Below its output gear, a servo needs a slim journal that steadies the gear, carries an idling gear and turns the position sensor. Depths are from the output gear's underside.
- Output gear: 1.38 mm hole, 3.55 mm deep upward, a press fit.
- Idling gear: 1.44 mm bore, 0 to 2.45 mm down, turning freely.
- Bearing seat in a nylon deck: 1.45 mm bore, 2.45 to 4.75 down.
- Sensor rotor: D-shaped hole, 1.38 mm across with its flat 0.44 mm from the axis, from 5.85 to 7.55 down; pushed on by hand.
- Bending moment up to 160 N mm at depth 0, at stall.
- The sensor must only go on one way round.
- 20,000 a year.

Bending rules here. A 1.4 mm round has a section modulus of 0.27 mm³, so 160 N mm gives about 600 MPa. Stainless 420, hardened, yields at around 1,300 and also makes a good journal in greased nylon.

One diameter serves all four neighbours: tight in the gear by 0.02 mm, free in the idler and the deck, and lightly tight in the sensor. So the piece is simply cut from wire, hardened and ground. It is 10.5 mm long, of which 3.25 sit in the gear.

The D-flat is 0.45 mm from the axis and only 2.2 mm long. It starts 0.3 mm below the deck, so the shaft is fully round wherever it is bent or runs in a bearing. Both ends have 0.3 mm chamfers to start the press fit and find the sensor.

The part in FreeCAD (millimetres):

```python
"""Output shaft. The output's lower journal, fully round wherever it is bent; the flat lies below the deck and turns the potentiometer.

Heights count up from the shaft's lower end, which lies 7.25 below the output gear's underside."""

import FreeCAD as App
import Part
from FreeCAD import Vector

shaft_d = 1.4
shaft_length = 10.5
shaft_chamfer = 0.3
shaft_flat, shaft_flat_length = 0.45, 2.2

shaft = Part.makeCylinder(shaft_d / 2, shaft_length)
shaft = shaft.makeChamfer(shaft_chamfer, [e for e in shaft.Edges if isinstance(e.Curve, Part.Circle)])
shaft = shaft.cut(Part.makeBox(shaft_d, shaft_d, shaft_flat_length, Vector(-shaft_flat - shaft_d, -shaft_d / 2, 0)))

result = shaft
Part.show(result)
```
